- Holds a satellite receiver at the stern of a small solar boat, with an open view of the sky.
- Datum: middle of the stern face's lower edge; x across, y aft, z up.
- The stern face is flat foam, 59 mm high, with a 1.5 mm chamfer along its top. The post is fixed to it.
- Above the face sits a lid, flush with it and reaching z = 84. It must lift straight up past the post.
- The solar panel's surface lies at z = 90.5, forward of the stern.
- Receiver: 35 x 35 x 12 mm, 22 g, glued on; its top must stand above the panel.
- Room across: a switch plate ends at x = -30, and a cable grommet begins at x = 44.
- Outdoors, in rain and sun. Quantity: 20 a year.

The load is 22 g, so stiffness comes free and weight matters more. Foam suits that, and it bonds to the foam stern with epoxy.

The post is a single side profile, routed through a 42 mm slab in one setup. Its column is 42 mm square, which leaves 3.5 mm around the receiver. It rises to z = 87, so the receiver's top is at 99, 8.5 mm above the panel.

The column stands 13 mm behind the stern, and the lid lifts past it without touching. A foot fills that gap lower down. It is 56 mm high and stops 3 mm below the top of the stern face, clear of the chamfer and the lid's seam. The glued face is 42 x 56 mm. A 6 mm radius eases the inner corner where foot and column meet, the place where a knock would start a crack.

The part in CadQuery (millimetres):

```python
"""Antenna post. Its foot lies on the stern face, and its head stands clear of lid and solar panel.

Here x runs aft, y up and z across, from the post's side at the brief's x = -21.
SEAM_Z, RIM_Z and POST_TOP are heights above a level 189 mm below the brief's datum.
"""

import cadquery as cq

SEAM_Z = 189
RIM_Z = 248
SEAM_CHAMFER = 1.5
POST_W, POST_GAP, POST_TOP, POST_FILLET = 42, 13, 276, 6

foot_height = RIM_Z - SEAM_Z - 2 * SEAM_CHAMFER

post = (
    cq.Workplane("XY")
    .box(POST_GAP + POST_W, foot_height, POST_W, centered=False)
    .union(
        cq.Workplane("XY", origin=(POST_GAP, 0, 0))
        .box(POST_W, POST_TOP - SEAM_Z, POST_W, centered=False)
    )
    .edges(cq.selectors.NearestToPointSelector((POST_GAP, foot_height, POST_W / 2)))
    .fillet(POST_FILLET)
)

result = post
```
